Bolted to the side of a welding carriage, this upright carries an overhead torch arm that can be raised by 85 mm. Heights are from the base plate, other sizes from the upright's axis. The chassis face is 19.5 mm inboard, with M5 threads at heights 17 and 57 mm, 7.5 mm forward. A tube with a 30 × 15 mm bore, the long side along the chassis, slides over the upper part; when down, its lower end stands at 84 mm and a block closes it from 221 mm up, and an M5 locking screw presses from outboard at 100 mm. A 12 mm square guide arm crosses at 41 mm, between 2 mm forward and 10 mm rearward of the axis. When it is pushed in, the plate on its outer end, whose top is at 66 mm, comes under the upright to 3 mm inboard of the axis. The rear wheel comes within 15.3 mm in front. The arm's load bends the upright outwards with 12 N m. One per carriage, 300 a year.

Guide arm and wheel both pass where the foot would like to be, so the column is a straight bar with an offset, notched foot. It is milled from 6061-T6 flat bar in two set-ups.

The bar is 29.6 × 14.6 mm, which leaves 0.4 mm of play in the tube, and reaches up to 219 mm. A groove 7 mm wide and 2 mm deep in its outer face takes the locking screw's tip. Its top end stops the tube after 85 mm.

The foot is 12.2 mm thick and fills the gap to the chassis. A 26 mm notch lets the guide arm through, and the front edge is cut back for the wheel. Between them 10.5 mm of width is left. There the bending is about 11.2 N m on 10.5 × 12.2² / 6 = 260 mm³, or 43 MPa, well within the alloy.

The part in build123d (millimetres):

```python
"""Column. About its own axis, at the heights at which it stands."""

import math
from build123d import *

CLEAR = {3: 3.4, 4: 4.5, 5: 5.5, 6: 6.6, 10: 10.5}
DECK_W, DECK_L, DECK_Z, DECK_T = 150, 240, 62, 6
BAY_Y = (51, 109)
GUIDE_Z = 41
ARM_Y = 122
COLUMN_X = 94.5
ARM_TOP = 263
HEAD_T = 20
TUBE_W, TUBE_H, TUBE_WALL, TUBE_PLAY = 40, 25, 5, 0.4
BAR_W, BAR_H = TUBE_W - 2 * TUBE_WALL - TUBE_PLAY, TUBE_H - 2 * TUBE_WALL - TUBE_PLAY
SLEEVE_Z = (84, ARM_TOP - HEAD_T)
COLUMN_Z, BAR_Z, FOOT_Y, FOOT_SCREWS, FOOT_NOTCH = (10, 219), 68, 114.5, (17, 57), 26  # the foot, notched for the guide arm
COLUMN_SCREW_Z, COLUMN_TRAVEL, GROOVE_W, GROOVE_DEPTH = 100, 85, 7, 2
CUT = Mode.SUBTRACT


def slab(x, y, z, mode=Mode.ADD):
    with Locations((sum(x) / 2, sum(y) / 2, sum(z) / 2)):
        Box(abs(x[1] - x[0]), abs(y[1] - y[0]), abs(z[1] - z[0]), mode=mode)


def area(x, y, radius=0, mode=Mode.ADD):
    with Locations((sum(x) / 2, sum(y) / 2)):
        if radius:
            RectangleRounded(abs(x[1] - x[0]), abs(y[1] - y[0]), radius, mode=mode)
        else:
            Rectangle(abs(x[1] - x[0]), abs(y[1] - y[0]), mode=mode)


def slot(start, end, width, mode=CUT):
    with Locations(((start[0] + end[0]) / 2, (start[1] + end[1]) / 2)):
        SlotCenterToCenter(math.dist(start, end), width, math.degrees(math.atan2(end[1] - start[1], end[0] - start[0])), mode=mode)


wall, half, side = DECK_W / 2 - COLUMN_X, BAR_H / 2, BAR_W / 2
with BuildPart() as column:
    slab((-half, half), (-side, side), (BAR_Z, COLUMN_Z[1]))
    with BuildSketch(Plane.YZ.offset(wall)):
        area((-side, side), (COLUMN_Z[0], SLEEVE_Z[0]))
        area((DECK_L / 2 - 0.5 - ARM_Y, BAR_W), (GUIDE_Z - FOOT_NOTCH / 2, GUIDE_Z + FOOT_NOTCH / 2), 6.5, CUT)
        area((-BAR_W, BAY_Y[1] - ARM_Y), (0, DECK_Z - DECK_T), 6.5, CUT)  # clear of the rear wheel
        with Locations(*[(FOOT_Y - ARM_Y, z) for z in FOOT_SCREWS]):
            Circle(CLEAR[5] / 2, mode=CUT)
    extrude(amount=-half - wall)
    with BuildSketch(Plane.YZ.offset(half)):
        play = (GROOVE_W - 5) / 2
        slot((0, COLUMN_SCREW_Z), (0, COLUMN_SCREW_Z + COLUMN_TRAVEL - play), GROOVE_W, Mode.ADD)
    extrude(amount=-GROOVE_DEPTH, mode=CUT)

result = column.part
```
